The end of a flat steel hand lever needs something comfortable to hold. The lever sets the powder gate on a line marker, and the user pulls it sideways with about 8 N, then swings it with about 10 N, often with wet or dusty hands.

The lever's blade is 3 mm thick and 24 mm wide. Over its last 24 mm it narrows to 13 mm at the tip, with 4 mm corners; each edge curves in along an arc of 55 mm radius that runs on smoothly from the straight edge. The blade is straight and flat for the last 73 mm. Measure from the tip.

The cover must go on by hand at assembly and stay on without glue, through sun and rain. One per machine, 1,500 a year. We can pay for a small, simple tool.

To stay on without glue, the cover has to be elastic and a little too small. I choose EPDM rubber, which stands sun and rain, and make the pocket about 3% smaller than the blade: 23.2 mm wide and 2.92 mm high for a blade of 24 by 3.

It covers 44 mm of the lever, enough for thumb and two fingers, and stays on the flat part. The outside follows the blade's taper 1.4 mm off its surface, growing to 1.8 mm beside the tip's corners, so the wall is nearly even and the finished grip is 5.8 mm thick. The outer edges are rounded to 1.4 mm for the fingers; the mouth is left square.

The closed tip covers the steel corners and stops the sleeve from sliding further up the lever.

The shape is symmetrical about the blade's middle plane. A two-part mould splits there, round a flat core that pulls out through the mouth.

The model, in FreeCAD:

```python
"""Lever sleeve."""

import math

import FreeCAD as App
import Part
from FreeCAD import Vector

FLAT = 3
LEVER_W = 24
SLEEVE_L, SLEEVE_WALL, LEVER_NOSE, LEVER_TIP_W = 44, 1.4, 24, 13


def lever(start, half_thickness, grow=0):
    """The lever from x = start to its tapered tip at x = 0."""
    half, tip = LEVER_W / 2 + grow, LEVER_TIP_W / 2 + grow
    z = -half_thickness

    # middle of the arc that leaves the straight side tangentially
    dx, dy = grow + LEVER_NOSE, half - tip
    half_chord = math.hypot(dx, dy) / 2
    mid_x = -LEVER_NOSE + half_chord
    mid_y = half - half_chord * math.tan(math.atan2(dy, dx) / 2)

    p1 = Vector(start, -half, z)
    p2 = Vector(-LEVER_NOSE, -half, z)
    p3 = Vector(grow, -tip, z)
    p4 = Vector(grow, tip, z)
    p5 = Vector(-LEVER_NOSE, half, z)
    p6 = Vector(start, half, z)
    outline = Part.Wire([
        Part.makeLine(p1, p2),
        Part.Arc(p2, Vector(mid_x, -mid_y, z), p3).toShape(),
        Part.makeLine(p3, p4),
        Part.Arc(p4, Vector(mid_x, mid_y, z), p5).toShape(),
        Part.makeLine(p5, p6),
        Part.makeLine(p6, p1),
    ])
    body = Part.Face(outline).extrude(Vector(0, 0, 2 * half_thickness))

    # upright edges at the tip
    corners = [
        e for e in body.Edges
        if e.CenterOfMass.x > grow - 0.01 and abs(e.CenterOfMass.z) < 0.01
    ]
    return body.makeFillet(4 + grow, corners)


sleeve = lever(-SLEEVE_L, FLAT / 2 + SLEEVE_WALL, SLEEVE_WALL)

# top and bottom rims, except at the open end
rims = [
    e for e in sleeve.Edges
    if abs(e.CenterOfMass.z) > FLAT / 2 + SLEEVE_WALL - 0.01
    and e.CenterOfMass.x > 1 - SLEEVE_L
]
sleeve = sleeve.makeFillet(SLEEVE_WALL, rims)
sleeve = sleeve.cut(lever(-SLEEVE_L, FLAT / 2 - 0.04, -0.4))  # stretched 3% onto the lever

result = sleeve
Part.show(result)
```
